This gear turns a toy car's drive through a right angle and passes it on to the second stage. It runs free on the 2 mm wheel axle. Positions in mm along that axle from the motor's centre line, which crosses it.
- Motor pinion: 9 teeth, module 0.5, 20°, profile shift 0.45, tip radius 2.89. It spans 6.7 to 11.2 from the axle. Ratio 4:1.
- Next wheel: 33 teeth, module 0.5, shift 0.3, tip radius 8.89, 11.25 from the axle, at 4.7 to 7.2. Ratio 3:1.
- Thrust faces: the case at −3.15, an axle shoulder at 7.4, which the axle's end play lets move on to 7.5. Float wanted: 0.15 with the shoulder at 7.4.
- The case wall stands 10.2 from the axle.
- Torque: 6 mN·m at stall. Speed: 1,800 rpm, with the axle at 150 rpm.
- Greased once. 20,000 a year.

Two gears in one acetal moulding save a joint. The ratios give 36 crown teeth and an 11-tooth spur gear behind them.

The crown teeth lie 8.7 to 9.7 mm from the axle. At each radius their flanks follow the rack that meshes with the pinion there. Their tips stand at 1.97 mm and the floor at 3.1 mm, which leaves about 0.2 mm of clearance to the pinion at both with the shoulder at 7.4. The tooth force pushes gear and axle on to 7.5, and the clearance is then about 0.3 mm. The rim stays 0.5 mm inside the case wall.

The disc is 1.1 mm thick, and its back gives the mould a flat parting. The spur teeth run from 4.2 to 7.4 mm, so they cover the next wheel fully.

A hub 4.4 mm across runs forward to −3, which makes the 2.12 mm bore 10.4 mm long. With 0.12 mm of play the rim then tilts by only 0.12 mm. On the disc and spur gear alone it would tilt 0.3 mm, which takes up all the tooth clearance.

The model, in build123d:

```python
"""Crown gear. Runs free on the rear axle."""

import math
from build123d import *

DRAFT = 1
AXLE_D = 2
MODULE, PRESSURE_ANGLE, DEDENDUM, BACKLASH, CROWN_BACKLASH, ROOT_FILLET = 0.5, 20, 1.4, 0.06, 0.2, 0.15
PINION = dict(teeth=9, shift=0.45, tip=2.89)
CROWN_PINION = dict(teeth=11, shift=0.4, tip=3.41)
IDLER_WHEEL = dict(teeth=33, shift=0.3, tip=8.89)
OUTPUT_WHEEL = dict(teeth=36, shift=-0.3, tip=9.34)
CROWN_TEETH, CROWN_INNER, CROWN_OUTER = 36, 8.7, 9.7
STAGES = (CROWN_TEETH / PINION["teeth"], IDLER_WHEEL["teeth"] / CROWN_PINION["teeth"], OUTPUT_WHEEL["teeth"] / PINION["teeth"])
GEAR_PLAY = 0.12
GEAR_HUB_D = 4.4
CROWN_HUB = -3
CROWN_TIPS = 1.97
CROWN_FACE = 3.1
CROWN_BACK = 4.2
CROWN_END = 7.4


def polar(radius, angle):
    return radius * math.cos(angle), radius * math.sin(angle)


def slab(outline, z0, z1, draft=0):
    """The outline, true at z0, drawn to z1 and narrowing by the draft."""
    with BuildPart() as part:
        extrude(outline.moved(Location((0, 0, z0))), amount=abs(z1 - z0), dir=(0, 0, math.copysign(1, z1 - z0)), taper=draft)
    return part.part


def turned(profile):
    """The closed (r, z) profile revolved about z."""
    with BuildPart() as part:
        with BuildSketch(Plane.XZ):
            with BuildLine():
                Polyline(*profile, close=True)
            make_face()
        revolve(axis=Axis.Z)
    return part.part


def peg(at, d, z0, z1, draft=0):
    """A round of diameter d at z0 that narrows toward z1 by the draft."""
    narrow = d / 2 - abs(z1 - z0) * math.tan(math.radians(draft))
    return turned([(0, z0), (d / 2, z0), (narrow, z1), (0, z1)]).moved(Location((*at, 0)))


def bore(d, z0, z1, lead=0.3):
    """A through bore with a lead-in at both mouths."""
    return turned([(0, z0), (d / 2 + lead, z0), (d / 2, z0 + lead), (d / 2, z1 - lead), (d / 2 + lead, z1), (0, z1)])


def half_tooth(radius, teeth, shift):
    """Half the angle that an involute tooth spans at this radius."""
    alpha, pitch_r = math.radians(PRESSURE_ANGLE), MODULE * teeth / 2
    thick = MODULE * (math.pi / 2 + 2 * shift * math.tan(alpha)) - BACKLASH
    there = math.acos(min(pitch_r * math.cos(alpha) / radius, 1))
    return thick / (2 * pitch_r) + math.tan(alpha) - alpha - math.tan(there) + there


def spur(teeth, shift, tip):
    """An involute gear with one tooth on +x."""
    root = MODULE * (teeth / 2 - DEDENDUM + shift)
    start = max(root + ROOT_FILLET, MODULE * teeth / 2 * math.cos(math.radians(PRESSURE_ANGLE)))
    radii = [start + (tip - start) * (k / 4) ** 1.5 for k in range(5)]
    flank = [(r, half_tooth(r, teeth, shift)) for r in radii]
    foot, toe, step = flank[0][1], ROOT_FILLET / root, 2 * math.pi / teeth
    with BuildSketch() as gear:
        with BuildLine():
            for k in range(teeth):
                middle = k * step
                for side in (-1, 1):
                    Spline([polar(r, middle + side * a) for r, a in flank])
                    if start > root + ROOT_FILLET:
                        Line(polar(root + ROOT_FILLET, middle + side * foot), polar(start, middle + side * foot))
                    ThreePointArc([polar(root + ROOT_FILLET * up, middle + side * (foot + toe * out)) for up, out in ((1, 0), (0.3, 0.3), (0, 1))])
                ThreePointArc([polar(tip, middle + side * flank[-1][1]) for side in (-1, 0, 1)])
                ThreePointArc([polar(root, middle + a) for a in (foot + toe, step / 2, step - foot - toe)])
        make_face()
    return gear.sketch


def crown_tooth():
    """At each radius the tooth is the rack that meshes with the motor's pinion there."""
    with BuildPart() as tooth:
        for radius in (CROWN_INNER, CROWN_OUTER + 0.1):
            rolling = radius / STAGES[0]
            slope = math.tan(math.acos(MODULE * PINION["teeth"] / 2 * math.cos(math.radians(PRESSURE_ANGLE)) / rolling))
            half = rolling * (math.pi / PINION["teeth"] - half_tooth(rolling, PINION["teeth"], PINION["shift"])) - CROWN_BACKLASH / 2
            with BuildSketch(Plane.YZ.offset(radius)):
                with BuildLine():
                    Polyline([(side * (half + (z - rolling) * slope), z) for side, z in ((-1, CROWN_TIPS), (1, CROWN_TIPS), (1, CROWN_FACE), (-1, CROWN_FACE))], close=True)
                make_face()
        loft(ruled=True)
    return tooth.part


with BuildPart() as gear:
    with PolarLocations(0, CROWN_TEETH):
        add(crown_tooth())
    add(peg((0, 0), 2 * CROWN_OUTER, 0, CROWN_BACK), mode=Mode.INTERSECT)
    add(peg((0, 0), 2 * CROWN_OUTER, CROWN_FACE, CROWN_BACK))
    add(peg((0, 0), GEAR_HUB_D, CROWN_FACE, CROWN_HUB, DRAFT))
    add(slab(spur(**CROWN_PINION), CROWN_BACK, CROWN_END))
    add(bore(AXLE_D + GEAR_PLAY, CROWN_HUB, CROWN_END), mode=Mode.SUBTRACT)

result = gear.part
```
